When a car clutch is engaged its release levers carry no load and would rattle. This part keeps one lever pressed down, with at least 20 N at any position. Sizes are from the clutch axis along the lever's centreline, and from the underside of the cover's inner ring. The ring is 4 mm sheet and ends 82 mm out. It has two 4 mm holes, 63.7 mm out and 23.7 mm to either side, which are the only fixing. The lever is up to 35.4 mm wide and offers a sloping trough on top, 79 mm out. A 2 mm wire lying there has its centre 8.9 mm below the ring at the highest, and falls 5.8 mm as the lever swings. Beyond the ring there is free space on both sides of the lever, between 18 and 32 mm from the centreline and out to 110 mm. Three per clutch make 150,000 a year, fitted by hand without tools.

A 6 mm fall is a lot for a short piece of wire, so the spring needs length in little room. I bend it from one 2 mm spring wire, symmetrical about the lever.

Each end hooks up through its hole and lies on top of the ring. From there a leg runs outward under the ring to 104 mm, where there is space for a coil of 2.5 turns, 9 mm in mean diameter. An arm comes back from each coil, and a cross piece joins the two over the lever and lies in its trough.

One coil gives about 2,290 N mm per radian. The former leaves each coil 24° short of its fitted shape, with the free arms pointing lower, so at 25 mm of arm the two sides press with about 77 N when the lever is high. The fall takes off 55%, which leaves about 34 N, or some 27 N once the legs and arms bend too. All bends have a centreline radius of at least 2 mm, and the wire is stress relieved after forming.

The model, in CadQuery:

```python
"""Anti-rattle spring, as fitted with the lever at its highest. z = 0 is the flywheel's face, so the underside of the cover's inner ring is at z = 52."""

import math
import cadquery as cq

EYEBOLT_CIRCLE_R = 92
COVER_T = 4
RING_Z = 56
WIRE_HOLE_X = 63.7
WIRE_HOLE_Y = 23.7
LEVER_T = 3
LEVER_TILT = 16  # the lever's slant at its highest
ROOT_R = 2
SOCKET_D, DIP_SLOPE = 8.25, 25
SOCKET_WRAP = 90 + LEVER_TILT  # how far the lever's socket wraps round its pin
PIN_Z = 40.6
EYE_FLAT = 1.5
WIRE_D, WIRE_BEND_R, WIRE_TOE, WIRE_SHIFT = 2, 2, 3, 0.6
COIL_X = 104
COIL_R = 4.5
COIL_TURNS = 2.5
COIL_PITCH = 2.7
LOOP_UP_DIP, LOOP_R = 5, 4


def sin(degrees):
    return math.sin(math.radians(degrees))


def cos(degrees):
    return math.cos(math.radians(degrees))


PIN_X = EYEBOLT_CIRCLE_R + EYE_FLAT / 2  # the pin on which the lever turns, with the lever at its highest


def on_lever(x, z, stroke=0):
    """Radius and height of a point of the lever, when this is pressed down by stroke degrees."""
    tilt = LEVER_TILT - stroke
    return PIN_X + x * cos(tilt) + z * sin(tilt), PIN_Z - x * sin(tilt) + z * cos(tilt)


def dip_point(along, above=0):
    """A point over the web's slope, so far up from the trough beside the lever's socket."""
    centre, r = SOCKET_D / 2 + LEVER_T + ROOT_R, ROOT_R - above
    return (-centre * sin(SOCKET_WRAP) - r * sin(DIP_SLOPE) - along * cos(DIP_SLOPE), centre * cos(SOCKET_WRAP) - r * cos(DIP_SLOPE) + along * sin(DIP_SLOPE))


LOOP_X, LOOP_Z = on_lever(*dip_point(LOOP_UP_DIP, WIRE_D / 2))
LEG_Z = RING_Z - COVER_T - WIRE_D / 2


def wire_sizes():
    """The anti-rattle spring's hook place, the rise of its arms, the coils' angle and half the loop's width."""
    reach, lift = COIL_X - LOOP_X, LOOP_Z - (LEG_Z - COIL_R)
    rise = math.degrees(math.atan2(lift, reach) + math.asin(COIL_R / math.hypot(reach, lift)))
    wound = 360 * COIL_TURNS + rise
    return WIRE_HOLE_X - WIRE_SHIFT, rise, wound, WIRE_HOLE_Y + COIL_PITCH * wound / 360


hook, rise, wound, half = wire_sizes()
toe_z = RING_Z + WIRE_D / 2
toe = (hook - WIRE_BEND_R - WIRE_TOE, WIRE_HOLE_Y, toe_z)
edges = [cq.Edge.makeLine(cq.Vector(*toe), cq.Vector(hook - WIRE_BEND_R, WIRE_HOLE_Y, toe_z))]


def line_to(x, y, z):
    """Lengthen the wire by a straight piece."""
    edges.append(cq.Edge.makeLine(edges[-1].endPoint(), cq.Vector(x, y, z)))


def arc_to(x, y, z):
    """Lengthen the wire by an arc that goes on smoothly."""
    edges.append(cq.Edge.makeTangentArc(edges[-1].endPoint(), edges[-1].tangentAt(1), cq.Vector(x, y, z)))


arc_to(hook, WIRE_HOLE_Y, toe_z - WIRE_BEND_R)
line_to(hook, WIRE_HOLE_Y, LEG_Z + WIRE_BEND_R)
arc_to(hook + WIRE_BEND_R, WIRE_HOLE_Y, LEG_Z)
line_to(COIL_X, WIRE_HOLE_Y, LEG_Z)
arcs = 30
for a in (wound * (k + 1) / arcs for k in range(arcs)):
    arc_to(COIL_X + COIL_R * sin(a), WIRE_HOLE_Y + COIL_PITCH * a / 360, LEG_Z - COIL_R + COIL_R * cos(a))
line_to(LOOP_X + LOOP_R * cos(rise), half, LOOP_Z - LOOP_R * sin(rise))
arc_to(LOOP_X, half - LOOP_R, LOOP_Z)
line_to(LOOP_X, 0, LOOP_Z)
path = cq.Wire.assembleEdges(edges + [edge.mirror("XZ") for edge in reversed(edges)])

result = cq.Workplane("YZ", origin=toe).circle(WIRE_D / 2).sweep(path, transition="transformed")
```
